- Joins four wire loops to the outer conductor of a coaxial cable, at the top of a 5.8 GHz antenna on a small quadcopter.
- The cable's tinned shield is 2.2 mm across and runs right through the hub.
- Four wires, 0.7 mm thick, enter square to the cable, 90 degrees apart and all at one height. Their ends lie 1.2 mm from its axis.
- Every joint is soldered.
- Measured from the wires' height, a solder bead on the inner conductor begins 1.6 mm up the cable. Touching it would short the antenna.
- Crashes bend the wires, so the hub must support them as well as conduct.
- 10,000 a year.

A small ring with radial holes holds the four wires at the right angles while they are soldered. I turn it from free-cutting brass bar, cross drill it in a jig and tin it, so that the solder wets quickly.

The bore is 2.25 mm and the cross holes 0.75 mm. Each leaves 0.05 mm over its cable or wire, enough to slide in and narrow enough for solder to fill.

With an outside diameter of 3.8 mm, the wall is about 0.78 mm. Each wire is therefore held over 0.7 mm of its length, and its end stops 0.1 mm from the shield, where solder bridges the gap.

The ring is 2.6 mm high with the holes at the middle. Its top face comes 1.3 mm above the wires, which keeps 0.3 mm from the bead. Chamfers of 0.5 mm at both ends take off the sharp rims.

CAD program (build123d, mm):

```python
"""Antenna hub."""

from build123d import *

BOSS_D, BOSS_H, BOSS_EDGE, BOSS_BORE = 3.8, 2.6, 0.5, 2.25
LOBES = 4
LOBE_HOLE = 0.75

with BuildPart() as hub:
    Cylinder(BOSS_D / 2, BOSS_H)
    chamfer(hub.edges().filter_by(GeomType.CIRCLE), BOSS_EDGE)
    Cylinder(BOSS_BORE / 2, BOSS_H, mode=Mode.SUBTRACT)
    with PolarLocations(BOSS_D / 2, LOBES):
        Cylinder(LOBE_HOLE / 2, BOSS_D / 2, rotation=(0, 90, 0), mode=Mode.SUBTRACT)

result = hub.part
```
